This part carries the trainer's touch screen: it turns on a fixed pin below and holds the tilt joint above. Heights count from its lower face, which rests on the pin's flange.

The pin is 33.3 mm in diameter and 55 mm high, with two O-rings that stand 34 mm across when free. A 7 mm wide groove in it, centred at 27 mm and 27 mm across its floor, has stops for an M6 set screw.

The tilt axis lies at 105 mm: an M10 bolt through a steel yoke with ears 43 mm apart inside. Between ear and stem on each side goes a friction washer, 24 mm across and 1.5 mm thick. When the screen folds back, the yoke's notches stop against a 6 mm dowel, 50 mm long, 16 mm below that axis. When it tips forward, the yoke's lower edge stops against this part's own round side, 24 mm from its centre and about 81 mm up. The screen's cable runs up the middle. A 100 N knock can land 180 mm above the tilt axis. One each, 300 a year.

Fits set the sizes here, since strength isn't in question: the knock gives 100 N × 258 mm at the set screw, only 3 MPa. So I turn it from 6061-T6.

The bore is 33.4 mm right through, which leaves 0.1 mm on the pin, squeezes the O-rings for friction and gives the cable its way. The outside is 48 mm. That makes a wall of 7.3 mm, seven turns for the M6 set screw at 27 mm.

The friction washers need flat faces, so the top 36 mm is milled to 40 mm across: 43 mm between the ears, less two washers. The flats still leave 3.3 mm of wall. The stem ends 14 mm above the tilt axis, just past the washers.

A 10.2 mm hole takes the bolt, and a reamed one below it presses on the dowel. The surface is hard anodised, because pin and O-rings rub in it. A coat of 40 µm grows 20 µm out of each wall, so the bore is turned to 33.44 mm first and ends at 33.4 mm. The M6 thread and the dowel's hole are plugged in the bath: coated, the hole would hold the dowel 0.07 mm tight instead of 0.03 mm.

The part in CadQuery (millimetres):

```python
"""Stem. z counts up from its lower face, and the tilt axis runs along y."""

import cadquery as cq

TILT_Z = 1036
BLOCK_TOP = 924
HEAD_PLATE_T = 4
STEM_Z = BLOCK_TOP + HEAD_PLATE_T + 3
TURN_GROOVE = (27, 30.5, 7)
STEM_L, STEM_FLATS, STEM_FLAT_L = TILT_Z + 14 - STEM_Z, 40, 36
TILT_HOLE, FOLD_PIN, FOLD_R = 10.2, (6, 50), 16  # the pin lies so far below the tilt axis, and ends the fold
STEM = (48, 33.4)  # outside and bore

stem = (
    cq.Workplane("XY")
    .circle(STEM[0] / 2)
    .circle(STEM[1] / 2)
    .extrude(STEM_L)
    .faces("<Z or >Z")
    .edges()
    .chamfer(0.5)
)

# tapped hole through one wall
tap = (
    cq.Workplane("XZ", origin=(0, 0, TURN_GROOVE[1] + TURN_GROOVE[2] / 2 + BLOCK_TOP - STEM_Z))
    .circle(6 / 2)
    .extrude(-STEM[0])
)

# flats at the upper end
flats = (
    cq.Workplane("XY", origin=(0, 0, STEM_L))
    .pushPoints([(0, s * (STEM_FLATS / 2 + 5)) for s in (-1, 1)])
    .rect(STEM[0] + 2, 10)
    .extrude(-STEM_FLAT_L)
)

# tilt axis and fold pin, across the flats
cross_holes = (
    cq.Workplane("XZ", origin=(0, 0, TILT_Z - STEM_Z))
    .circle(TILT_HOLE / 2)
    .extrude(STEM[0], both=True)
    .moveTo(0, -FOLD_R)
    .circle((FOLD_PIN[0] - 0.02) / 2)
    .extrude(STEM[0], both=True)
)

result = stem.cut(tap).cut(flats).cut(cross_holes)
```
